Under a robot's deck, two gears turn beside loose wiring. This part encloses them and supports the pinion's free end. Sizes in mm: x, y from the large gear's axis, depth below the plate that carries the drive.

- Gears: 50 across at 0, 0, and 26 across at 0, -36, both at depths 7 to 15.
- The large gear's hollow spindle ends at depth 16; nine leads come out of its 14 bore.
- The pinion's bearing (10 x 19 x 5) lies at depths 17 to 22. It brings up to 116 N sideways and must be free endwise. The motor alone sets the pinion's axis.
- Plate: M3 threads at ±23, -23.5.
- Limit switches, 19.8 long and 6.4 deep, lie against the plate on both sides, centred at y 3.5, from 28.6 outward; their levers reach in to the gear's hub.
- 100 a year.

A bearing seat that must stand square to the plate calls for a stiff piece, so the guard is milled from 6061, with its rim and seat cut in the same set-up.

It is a cup 2 mm outside the gears' tips, with 1.6 walls. At 17 deep, its floor clears the gears by 2 and the spindle by 1. Windows 26 wide and 7 deep let the switches and levers in. The leads leave by a 16 mm hole, chamfered on both edges.

Below the floor, a 25 mm boss holds the bearing in a 19.02 seat that slides on by hand. The seat is 5.5 deep, which gives 0.5 of endwise float, and a 1 mm lip retains the ring. Two lugs, 3 thick, have 3.4 holes for the M3 screws: the guard settles where the bearing puts it and is tightened there, so it doesn't bend the motor's shaft.

The model, in FreeCAD:

```python
"""Gear guard. Its rim lies against the pan plate at z = 0. It floats on its screws, and is tightened where the pinion's bearing puts it."""

import math
import FreeCAD as App
import Part
from FreeCAD import Vector

LEAD = 0.5  # lead-in chamfer
CLEAR = {3: 3.4, 4: 4.5, 8: 8.2}  # clearance holes
B6800 = (10, 19, 5)
SEAT_6800 = B6800[1] + 0.02  # G7: the gear guard slides on by hand
WALL_H = 76
FLOOR_Z, FLOOR_T = 18, 2
WALL_Z = FLOOR_Z + FLOOR_T
DECK_Z = WALL_Z + WALL_H
PAN_H = 26
PLATE_TOP = DECK_Z - PAN_H
PLATE_T = 5
PLATE_Z = PLATE_TOP - PLATE_T
PLATE_W = 84
SPINDLE_Z = 49
MODULE = 1
GEAR_TEETH = 48
PINION_TEETH = 24
GEAR_CENTRES = MODULE * (GEAR_TEETH + PINION_TEETH) / 2
SWITCH_Y = 3.5
GUARD_GAP, GUARD_WALL, GUARD_HOLE = 2, 1.6, 16  # a cup round both gears; the turret's leads leave by the hole in its floor
GUARD_DEPTH = PLATE_Z - SPINDLE_Z + 1
GUARD_LUG, GUARD_SCREWS = (8, 3), [(-23, -23.5), (23, -23.5)]
GUARD_WINDOW = (26, 7)  # for each limit switch's lever
GUARD_R = 5.5  # its hollow outer corners
GUARD_BOSS, GUARD_SEAT, GUARD_LIP, GUARD_LIP_D = 25, B6800[2] + 0.5, 1, 16.5  # the pinion's bearing floats endwise in it
GUARD_H = GUARD_DEPTH + GUARD_SEAT + GUARD_LIP


def bore_tool(d, depth, x, y, z, lead=LEAD):
    """A bore that goes down from z, with its lead-in."""
    bore = Part.makeCylinder(d / 2, depth, Vector(x, y, z - depth))
    return bore.fuse(Part.makeCone(d / 2, d / 2 + lead, lead, Vector(x, y, z - lead)))


def guard_radii(room):
    """So far outside the tips of both gears; the pinion's lies at -y."""
    return [MODULE * (teeth / 2 + 1) + room for teeth in (GEAR_TEETH, PINION_TEETH)]


def hollow_centre(a, ra, b, rb):
    """The centre of the hollow corner between two circles, on their +x side."""
    ra, rb = ra + GUARD_R, rb + GUARD_R
    line = b - a
    length = line.Length
    line.normalize()
    along = (ra**2 - rb**2 + length**2) / (2 * length)
    across = math.sqrt(ra**2 - along**2)
    return a + line * along + Vector(-line.y, line.x, 0) * across


def hollow(centre, a, b):
    """Start, middle and end of a hollow corner, from the side of a to the side of b."""
    to_a = (a - centre).normalize()
    to_b = (b - centre).normalize()
    middle = (to_a + to_b).normalize()
    return [centre + v * GUARD_R for v in (to_a, middle, to_b)]


def guard_outside(lugs=False):
    large, small = guard_radii(GUARD_GAP + GUARD_WALL)
    gear, pinion = Vector(0, 0, 0), Vector(0, -GEAR_CENTRES, 0)
    if lugs:
        lug_r = GUARD_LUG[0] / 2
        x, y = GUARD_SCREWS[1]
        lug = Vector(x, y, 0)
        upper = hollow(hollow_centre(gear, large, lug, lug_r), gear, lug)
        low_y = y - lug_r - GUARD_R
        low_x = math.sqrt((small + GUARD_R) ** 2 - (low_y + GEAR_CENTRES) ** 2)
        lower = hollow(Vector(low_x, low_y, 0), Vector(low_x, y, 0), pinion)
        lug_end = Vector(x, y - lug_r, 0)
        side = [upper, [upper[2], Vector(x + lug_r, y, 0), lug_end], [lug_end, lower[0]], lower]
    else:
        side = [hollow(hollow_centre(gear, large, pinion, small), gear, pinion)]

    edges = []
    for sign in (1, -1):
        for points in side:
            points = [Vector(sign * p.x, p.y, 0) for p in points]
            curve = Part.Arc(*points) if len(points) == 3 else Part.LineSegment(*points)
            edges.append(curve.toShape())
    top, bottom = side[0][0], side[-1][-1]
    edges.append(Part.Arc(top, Vector(0, large, 0), Vector(-top.x, top.y, 0)).toShape())
    edges.append(Part.Arc(bottom, Vector(0, -GEAR_CENTRES - small, 0), Vector(-bottom.x, bottom.y, 0)).toShape())
    return Part.Face(Part.Wire(Part.sortEdges(edges)[0]))


guard = guard_outside().extrude(Vector(0, 0, -GUARD_DEPTH - GUARD_WALL))
guard = guard.fuse(guard_outside(lugs=True).extrude(Vector(0, 0, -GUARD_LUG[1])))
guard = guard.fuse(Part.makeCylinder(GUARD_BOSS / 2, GUARD_H, Vector(0, -GEAR_CENTRES, -GUARD_H)))
guard = guard.removeSplitter()

large, small = guard_radii(GUARD_GAP)
guard = guard.cut(Part.makeCylinder(large, GUARD_DEPTH, Vector(0, 0, -GUARD_DEPTH)))
guard = guard.cut(Part.makeCylinder(small, GUARD_DEPTH, Vector(0, -GEAR_CENTRES, -GUARD_DEPTH)))
guard = guard.cut(
    Part.makeBox(PLATE_W, *GUARD_WINDOW, Vector(-PLATE_W / 2, SWITCH_Y - GUARD_WINDOW[0] / 2, -GUARD_WINDOW[1]))
)
guard = guard.cut(bore_tool(SEAT_6800, GUARD_SEAT, 0, -GEAR_CENTRES, -GUARD_DEPTH))
holes = [(0, -GEAR_CENTRES, GUARD_LIP_D), (0, 0, GUARD_HOLE)]
holes += [(x, y, CLEAR[3]) for x, y in GUARD_SCREWS]
for x, y, d in holes:
    guard = guard.cut(Part.makeCylinder(d / 2, GUARD_H + 2, Vector(x, y, -GUARD_H - 1)))
guard = guard.removeSplitter()

rims = [e for e in guard.Edges if isinstance(e.Curve, Part.Circle) and abs(2 * e.Curve.Radius - GUARD_HOLE) < 0.01]
guard = guard.makeChamfer(LEAD, rims)

result = guard
Part.show(result)
```
